Along a telescopic boom runs an open tray of 3 mm stainless sheet, 880 mm long and 90 mm wide inside. Five hoses and cables, up to 10 mm thick, lie on its floor. An energy chain must run above them in the same tray, and this part carries it.

Measured from the tray's rear end and its underside:
- the chain's underside is at 30 mm height; the chain is 68 mm wide and 36 mm high;
- its fixed end bracket is held by two M5 fixings at 712 mm, 18 mm either side of the middle, and reaches to 732 mm;
- the lines rise at 868 mm and turn back into the chain's end;
- the chain's loop rolls to and fro over 700 mm; with the boom drawn in, the chain's flat lower run reaches 62 mm behind the tray's rear end before it curves up.

It lives outdoors. Nuts can be reached only from above. 150 a year.

The chain needs a smooth floor and the lines need a covered way under it, so I put a flat second floor into the tray. It is 3 mm stainless like the tray, laser-cut, and can be welded to the tray's walls without any coating to burn off.

At 90 mm wide it fills the tray from wall to wall. With its top at 30 mm, 24 mm stays free beneath it, plenty for 10 mm lines.

It starts flush with the tray's rear end and is 737 mm long, just past the chain's bracket. With the boom drawn in, the chain's lower run juts out 62 mm behind it; the links don't bend backwards, so the chain needs no floor there. The last 143 mm of the tray stays open, and there the lines come up and turn back into the chain.

Two 5 mm holes take self-clinching M5 studs, pressed in from below before welding. They must be of the hardened stainless kind made for stainless sheet; ordinary ones are too soft to clinch in it. Nobody can hold a bolt head under the shelf afterwards, and the studs let the chain be changed from above.

The model, in OpenSCAD:

```openscad
// Chain shelf. X runs forward along the boom, with the tray's rear end at 248; Z = 0 is the shelf's underside, 27 above the tray's.

$fn = 96;

TRAY_T = 3;
CHAIN_FIXED_S = 930;
CHAIN_SCREW = [30, 18];  // past the last link, and each side of the middle
TRAY_S = [248, 1128];
TRAY_W = 96;

eps = 0.01;

// Through holes along Z at each place.
module holes(diameter, places) {
    for (place = places)
        translate([place[0], place[1], -eps])
            cylinder(d = diameter, h = TRAY_T + 2 * eps);
}

half = TRAY_W / 2 - TRAY_T;

difference() {
    translate([TRAY_S[0], -half, 0])
        cube([CHAIN_FIXED_S + 55 - TRAY_S[0], 2 * half, TRAY_T]);
    holes(5, [for (side = [-1, 1]) [CHAIN_FIXED_S + CHAIN_SCREW[0], side * CHAIN_SCREW[1]]]);
}
```
